Wood passing a spindle moulder has to be held down on the table near the cutter. I'm after the beam that presses on it.

Two vertical rods carry the beam. They are 12 mm in diameter and 106 mm apart, and each has an M5 cross thread 12 mm above its lower end. The rods must not touch the wood. The fence's face is 16 mm behind the rods' line. It has a gap of 174 mm for the cutter, centred between the rods, and the beam should bridge it with at least 50 mm to spare on each side. Another presser stands 40 mm in front of the rods' line.

The rods press with 50 N each, and a narrow board may take all of it at one end of the beam. Boards enter from the side. Yearly number: 200.

The fence's gap sets the length: the lower face is 306 mm long and overlaps the gap by 66 mm at each end. Both ends are mitred by 20 degrees, so the lower corners are blunt where a board enters.

A 30 mm square bar of 6061-T6 aluminium needs only sawing and drilling. The two 12.2 mm rod holes leave 8.9 mm of metal on each side. With 100 N at one end, 100 mm from the rod, the stress beside the hole is about 3.7 MPa.

The rods stop 4 mm above the lower face, so only the beam touches the wood. One M5 screw through a 5.5 mm hole holds each rod. Front and back are 15 mm from the rods' line, clear of the other presser and 1 mm off the fence.

The model, in CadQuery:

```python
"""Pressure beam."""

from math import radians, tan
import cadquery as cq

ROD_Y = 53
ROD_D = 12
CLEAR = {5: 5.5, 6: 6.6, 8: 9, 10: 11, 12: 13.5}

p = (
    cq.Workplane("YZ")
    .polyline([(-153, -4), (153, -4), (153 + 30 * tan(radians(20)), 26), (-153 - 30 * tan(radians(20)), 26)])
    .close()
    .extrude(15, both=True)
)

rod_holes = (
    cq.Workplane("XY", origin=(0, 0, -4))
    .pushPoints([(0, -ROD_Y), (0, ROD_Y)])
    .circle((ROD_D + 0.2) / 2)
    .extrude(30)
)
screw_holes = (
    cq.Workplane("YZ")
    .pushPoints([(-ROD_Y, 12), (ROD_Y, 12)])
    .circle(CLEAR[5] / 2)
    .extrude(15)
)

result = p.cut(rod_holes).cut(screw_holes)
```
